A drone stands on two legs, each leaning 22° from upright between the frame and a skid. Along the leg's axis, from the point where it meets the frame's underside, a slit clamping socket of 25.55 mm bore runs from 10 to 52 mm, and an M4 bolt crosses it at 20 mm, parallel to the skid. The skid's fitting has a shoulder at 356.7 mm, with a 23.35 mm spigot that stands 30 mm up into the leg; a 3 mm rivet enters it from the inward side at 346.7 mm. In a hard landing the skid, 373.7 mm down the axis, pushes up with 1,180 N. Wet grass and knocks are normal, and 400 legs are needed a year.

The worst bending is where the leg leaves its socket. From there to the skid the lean gives a lever of (373.7 - 52) x sin 22° = 120 mm, so the moment is 142 N m.

Socket and spigot call for a tube of 25.4 mm with a 0.9 mm wall, whose section modulus is 410 mm³. That makes 346 MPa in bending, and with 16 MPa of compression about 360. 6061-T6 would stay bent. 7075-T6 yields at about 480 MPa, so it springs back, and the alloy is the real choice here.

A straight tube needs only sawing, to 346.7 mm, and drilling in a jig. The 4.2 mm cross hole lies 10 mm from the top, deep inside the socket and away from the highest stress. The 3.1 mm rivet hole lies 10 mm from the lower end and goes through the inward wall only. Anodising protects the alloy from wet grass.

The model, in build123d:

```python
"""Leg. Down z from its upper end."""

import math
from build123d import *

ARM_Z = 383  # arm axes above the floor
PLATE_GAP = 36
BOTTOM_T = 1.52
FLOOR_Z = ARM_Z - PLATE_GAP / 2  # upper face of the bottom plate
BELLY_Z = FLOOR_Z - BOTTOM_T
LEG_D = 25.4
TUBE_WALL = 0.9
RIVET_HOLE = 3.1
LEG_ANGLE = 22
SKID_Z = 17
LEG_SPAN = (BELLY_Z - SKID_Z) / math.cos(math.radians(LEG_ANGLE))
LEG_SEAT = 10
CROSS_BOLT_AT = 20
TEE_NECK = 17
LEG_RIVET_AT = 27
DOWN = (Align.CENTER, Align.CENTER, Align.MAX)
LEG_L = LEG_SPAN - LEG_SEAT - TEE_NECK

with BuildPart() as leg:
    Cylinder(LEG_D / 2, LEG_L, align=DOWN)
    Cylinder(LEG_D / 2 - TUBE_WALL, LEG_L, align=DOWN, mode=Mode.SUBTRACT)
    with Locations((0, 0, LEG_SEAT - CROSS_BOLT_AT)):
        Cylinder(2.1, 2 * LEG_D, rotation=(90, 0, 0), mode=Mode.SUBTRACT)
    with Locations(Plane.YZ), Locations((0, LEG_RIVET_AT - TEE_NECK - LEG_L)):
        Cylinder(RIVET_HOLE / 2, LEG_D, align=DOWN, mode=Mode.SUBTRACT)

result = leg.part
```
